The rear roller of a robotic mower swivels on this upright part, which also drops by 6 mm when the mower is lifted and so tells a sensor. Heights are in mm above the lawn: a plastic fork with a 7.82 bore holds it from 60 to 69; two plain bushes of 8.06 bore guide it from 69 to 77 and from 88 to 96; a retaining clip for a 7 mm groove, 0.9 thick, must stop the drop on the upper bush; and a magnet 6 across sits on its top at 105.5. The roller, 30 in radius, turns 20 behind the swivel axis at height 30. Set down tail first, the mower puts 54 N on it, in wet grass; 20,000 a year.

With the roller 20 mm behind the axis, 54 N bends the stem with 1080 Nmm. At 7.9 mm diameter that is 22 MPa, which is little for steel. Stainless 304 needs no coating that the bushes could wear through. Heading forms the piece without chips, and the groove is rolled.

The 7.9 mm shank is 0.08 mm larger than the fork's bore and presses into it, yet runs with 0.16 mm of play in the bushes. One diameter serves both. A head 11 mm across lies under the fork and carries it when the mower hangs in the air. It is only 2 mm high, because the roller passes less than 2 mm below its edge.

The groove starts at 102 mm, 6 mm above the upper bush, which sets the drop. Above it the end is chamfered to 7 mm, to lead it through the bushes and leave a flat face for the magnet.

The model, in CadQuery:

```python
"""Caster stem, head down. Knurled under its head for the fork (the knurl is not drawn); the groove takes a DIN 6799 7 clip."""

import cadquery as cq

FLOOR_Z = 70
TOWER_Z = 95

FORK_Z, STEM_END, CASTER_DROP = (60, FLOOR_Z - 1), TOWER_Z + 10.5, 6
STEM_PROFILE = [(0, FORK_Z[0] - 2), (5.1, FORK_Z[0] - 2), (5.5, FORK_Z[0] - 1.6), (5.5, FORK_Z[0]), (3.95, FORK_Z[0]), (3.95, STEM_END - 0.5), (3.5, STEM_END), (0, STEM_END)]
STEM_GROOVE = [TOWER_Z + 1 + CASTER_DROP + z for z in (0, 0.95)]


def ring(bore, outside, z0, z1):
    return cq.Workplane("XY").workplane(offset=z0).circle(outside / 2).circle(bore / 2).extrude(z1 - z0)


stem = (
    cq.Workplane("XZ")
    .polyline(STEM_PROFILE)
    .close()
    .revolve(360, (0, 0, 0), (0, 1, 0))
    .cut(ring(7, 10, *STEM_GROOVE))
)

result = stem
```
